- Holds the guides of a 3.5 mm line between a winch drum and the sheave at the end of its boom.
- Datum: the part's centre, 313 mm from the sheave along the boom.
- The drum is 102 mm wide and 437 mm from the sheave, so the line strays 37 mm to each side here.
- Two guide bars, 12.7 mm across and 84.8 mm long, lie across the boom, 11 mm above and below the datum. Each end has an M5 thread.
- A plastic liner with a window of 85 x 36 mm sits round the bars and needs walls of at least 4 mm.
- Below is a saddle plate 30 mm wide and 50 mm long along the boom.
- When the winch stalls on an empty drum, the line lifts the upper bar with about 240 N.
- Wet with salt water at each cast. Six a year.

A closed frame holds both bars by their ends and can't let the line escape. Bending or welding one from strip makes four corners to control, while a slice of stock box tube already has them.

I saw 36 mm from 101.6 x 50.8 x 3.175 mm tube in 6061-T6. The inside is 95.2 x 44.4 mm, which leaves the liner walls of at least 4 mm round its window. The flat underside sits on the saddle and can be welded along it.

Four 5.5 mm holes, two in each short side at 11 mm above and below centre, take the M5 screws of the bars. These screws also pass through the liner and hold it. When the line strays to one end, nearly all of the upper bar's 240 N, about 210 N, falls on that side. That is little for the short side itself, but it also bends the underside, which stands out 34 mm from the edge of a 30 mm saddle to the middle of that side's wall. 210 N x 34 mm is 7.1 N m, and on a section of 36 x 3.175² / 6 = 60 mm³ that makes 118 MPa, just where the weld leaves 6061-T6 a yield strength of about 110 MPa. The rest of the closed frame takes a share, but too little for a safe margin.

So I ask the saddle's designer for a plate 60 mm wide instead of 30, still 50 mm long. The line lifts the frame away from the saddle, so the frame's front and back edges are welded to it over the full 60 mm. The lever then falls to 19 mm and the stress to 66 MPa. The frame's underside is flat for 93 mm, so the wider plate fits under it.

CAD program (CadQuery, mm):

```python
"""Fairlead, about its centre: x across the boom, y up from it, z along it."""

import cadquery as cq

CLEAR = {3: 3.4, 4: 4.5, 5: 5.5, 6: 6.6, 8: 9, 16: 16.27}  # clearance holes
TUBE_WALL = 3.175
FAIRLEAD = (101.6, 50.8, 36)
FAIRLEAD_R = 4
GUIDE_AT = (-11, 11)


def box_tube(w, h, wall, r, length):
    outer = cq.Workplane("XY").box(w, h, length).edges("|Z").fillet(r)
    inner = (
        cq.Workplane("XY")
        .box(w - 2 * wall, h - 2 * wall, length)
        .edges("|Z")
        .fillet(r - wall)
    )
    return outer.cut(inner)


guides = (
    cq.Workplane("YZ")
    .pushPoints([(v, 0) for v in GUIDE_AT])
    .circle(CLEAR[5] / 2)
    .extrude(FAIRLEAD[0], both=True)
)

result = box_tube(*FAIRLEAD[:2], TUBE_WALL, FAIRLEAD_R, FAIRLEAD[2]).cut(guides)
```
